Close one end of a dry case under water, and hold the pump motor there. Stations run outward from the motor's front face.

- Motor: 42 mm across, 17.5 mm pilot 4.5 mm long, two M4 holes 29 mm apart, 325 g. Its two screws enter from the water's side, each on a bonded seal 7 mm across. It sheds about 15 W, which should go to the water. Peak torque 0.2 N m.
- Case: end face at 0, bore 47 mm, with a stepped seat for a 46 x 2 mm O-ring; four screw holes at ±24 x ±24 mm.
- Shaft: an 11 mm coupling turns from 6 to 24 mm, then a 7 mm track.
- Two shaft seals, 16 mm outside and 7 mm wide each, from 31 to 45 mm, true to the motor.
- A screen with a 21.2 mm hole surrounds the outer end from 39 to 41.5 mm; the propeller starts at 50 mm.

Depth 2 m, chlorine or salt, 5 to 45 °C. 100,000 a year.

The 15 W decides the material: plastic would trap the heat in the case, so the mount is aluminium, with its outer side in the water. Die casting gives the shape at this volume, and paint protects its outside from salt. The seals' bore is turned to size, so it is bare, and water reaches it at the shoulder; corrosion there would creep under the outer seal. So that corner gets a 1 mm bead of neutral-cure silicone before the seals are pressed in. The outer seal's rim squeezes it into the corner, and it cures for a day before the mount meets water.

A 4 mm flange lies on the case and has four lugs for the screws. Behind it a ring, 5 mm long, fits the 47 mm bore with about 0.3 mm of radial play, closes the O-ring's seat and surrounds the motor with 0.25 mm to spare.

In front, a nose 21 mm across at its root reaches to 47 mm. Its draft takes it to about 20 mm at the screen, and it ends 3 mm before the propeller. Inside, it clears the coupling, then narrows to 16 mm for the seals, which stop on a shoulder at 45 mm.

The seals only last if the shaft runs true in them. So the motor's seat, its pilot and the seals' bore are turned in one grip after casting.

The model, in FreeCAD:

```python
"""Motor mount. Z runs outward; the motor's front face, station 0, lies at z = 88."""

import math
import FreeCAD as App
import Part
from FreeCAD import Vector

LARGE_CLEAR = 4
M4_CLEAR = 4.3
MOTOR_AT = 88
MOTOR_D = 42
MOTOR_PILOT = 17.5
MOTOR_PITCH = 29
POD_BORE = 23.5
POD_R = 27.3
POD_SCREW = 24
POD_LUG = 4.75
MOUNT_T = 4
NOSE_R = 10.5
SEAL_AT, SEAL_OD, SEAL_W, NOSE_END, NOSE_MOUTH = 119, 16, 7, 135, 5.5  # two seals with grease between them, in a bore of 16 H8 (DIN 3760)


def lean(height, draft):
    return abs(height) * math.tan(math.radians(draft))


def corners(x, y):
    return [(a * x, b * y) for a in (-1, 1) for b in (-1, 1)]


def turned(points):
    """A solid of revolution about Z from its half section, as (r, z)."""
    section = Part.makePolygon([Vector(r, 0, z) for r, z in points + points[:1]])
    return Part.Face(section).revolve(Vector(0, 0, 0), Vector(0, 0, 1), 360)


def peg(d, z0, z1, draft):
    """A drafted pin, boss or hole: d across at z0, narrower toward z1."""
    return Part.makeCone(d / 2, d / 2 - lean(z1 - z0, draft), z1 - z0, Vector(0, 0, z0))


def rectangle(x, y, z):
    """A rectangle's wire at height z, reaching x and y from its centre."""
    points = [Vector(-x, -y, z), Vector(x, -y, z), Vector(x, y, z), Vector(-x, y, z)]
    return Part.makePolygon(points + points[:1])


def slot(length, r, z):
    """A slot's wire at height z, along X, with its end centres length apart."""
    x = length / 2
    a, b, c, d = Vector(-x, -r, z), Vector(x, -r, z), Vector(x, r, z), Vector(-x, r, z)
    return Part.Wire([
        Part.LineSegment(a, b).toShape(),
        Part.Arc(b, Vector(x + r, 0, z), c).toShape(),
        Part.LineSegment(c, d).toShape(),
        Part.Arc(d, Vector(-x - r, 0, z), a).toShape(),
    ])


def mount_holes():
    """Cored holes for the motor's two screws, and for the mount's four."""
    holes = [((side * MOTOR_PITCH / 2, 0), M4_CLEAR) for side in (-1, 1)] + [(at, LARGE_CLEAR) for at in corners(POD_SCREW, POD_SCREW)]
    return [peg(d + 2 * lean(MOUNT_T + 1, 4.8), MOTOR_AT - 1, MOTOR_AT + MOUNT_T, 4.8).translated(Vector(x, y, 0)) for (x, y), d in holes]


def make_motor_mount():
    """Of metal: it seats the screws' seals, and passes the motor's heat to the water."""
    face, spigot, seat, shoulder = MOTOR_AT + MOUNT_T, MOTOR_PILOT / 2 + 0.02, SEAL_OD / 2, SEAL_AT + 2 * SEAL_W
    inset = lean(MOUNT_T, 2.5)

    flange = peg(2 * POD_R, MOTOR_AT, face, 2.5)
    lug = Part.makeLoft([slot(10, POD_LUG, MOTOR_AT), slot(10, POD_LUG - inset, face)], True, True)
    lug = lug.translated(Vector(POD_SCREW * math.sqrt(2) - 5, 0, 0))
    lugs = [lug.rotated(Vector(0, 0, 0), Vector(0, 0, 1), angle) for angle in (45, 135, 225, 315)]
    reach = POD_SCREW + POD_LUG
    land = Part.makeLoft([rectangle(reach, 5, MOTOR_AT), rectangle(reach - inset, 5 - inset, face)], True, True)  # land for the die's gate

    rim = turned([(MOTOR_D / 2 + 0.25, MOTOR_AT), (POD_BORE - 0.08, MOTOR_AT), (POD_BORE - 0.25, MOTOR_AT - 4), (POD_BORE - 0.7, MOTOR_AT - 5), (MOTOR_D / 2 + 0.63, MOTOR_AT - 5)])
    nose = peg(2 * NOSE_R, face, NOSE_END, 0.75)
    mount = flange.multiFuse(lugs + [land, rim, nose]).removeSplitter()
    root = [e for e in mount.Edges if isinstance(e.Curve, Part.Circle) and abs(e.Curve.Radius - NOSE_R) < 0.01]
    mount = mount.makeFillet(0.5, root)

    bore = turned([(0, MOTOR_AT), (spigot + 0.4, MOTOR_AT), (spigot, MOTOR_AT + 0.4), (spigot, face + 1), (seat + 0.35, SEAL_AT - 2.5), (seat, SEAL_AT - 1), (seat, shoulder),
                   (NOSE_MOUTH + 0.25, shoulder), (NOSE_MOUTH, NOSE_END), (0, NOSE_END)])  # a 1 mm bead of neutral-cure silicone in the shoulder's corner keeps water off the bare bore
    return mount.cut([bore] + mount_holes()).removeSplitter()


result = make_motor_mount()
Part.show(result)
```
